On top of a rover's leaning mast, one fitting a year must join a 20 mm tube to two upright rails that carry two radios and an antenna, about 0.9 kg in all. Take as datum the point on the tube's axis 12 mm below its upper end: from there the tube runs down at 20° from upright, leaning so that its top lies toward the rover's right and rear, 168 mm right and 82 mm back for every 505 mm of rise. The rails stand 40 mm apart, equally to left and right of the datum, and share two M4 cross screws 27 mm behind it, 10 mm below and 12 mm above; jolts reach 3 g, in sun at 40 °C.

A hole that leans two ways in a square block is awkward to clamp and drill, but costs nothing extra to print. The load is small, 0.9 × 9.81 × 3 = 26 N, so PETG will do, and it stands the heat.

The block is 40 mm wide to fill the space between the rails, so the cross screws can be pulled tight without bending them. It is 58 mm deep and 44 mm tall, with 4 mm rounded edges.

The socket is 20.5 mm, which leaves room for adhesive, and holds about 35 mm of tube along its axis. Its closed end sets the tube's depth. The cross holes pass behind it with more than 10 mm of plastic between.

The lean brings the socket close to the left face at its mouth, where only about 1.9 mm of wall remains. That is the place to watch. The block prints on its side, with support in the socket.

The part in build123d (millimetres):

```python
"""Mast head."""

from build123d import *

CLEAR = {2.5: 2.9, 3: 3.4, 4: 4.5, 5: 5.5, 6: 6.6, 8: 9}  # ISO 273 medium
MAST_FOOT, MAST_HEAD, MAST_D = (250, 256, 460), (82, 338, 965), 20
MAST_WAY = (Vector(MAST_HEAD) - Vector(MAST_FOOT)).normalized()
HEAD_W = 40
RAIL_Y = 27
RAIL_SCREWS = (-10, 12)
HIGH = (Align.CENTER, Align.CENTER, Align.MAX)


def facing(origin, z_dir, x_dir=None):
    return Plane(origin, x_dir=x_dir, z_dir=z_dir).location


def holes(places, d, depth):
    """Holes in the piece being built; each goes down from its place."""
    with Locations(*places):
        Cylinder(d / 2, depth, align=HIGH, mode=Mode.SUBTRACT)


with BuildPart() as head:
    with Locations((0, 10, 0)):
        Box(HEAD_W, 58, 44)
    fillet(head.edges().filter_by(Axis.X), 4)
    holes([facing(MAST_WAY * -40, -MAST_WAY)], MAST_D + 0.5, 52)
    holes([facing((HEAD_W / 2, RAIL_Y, z), (1, 0, 0)) for z in RAIL_SCREWS], CLEAR[4], HEAD_W)

result = head.part
```
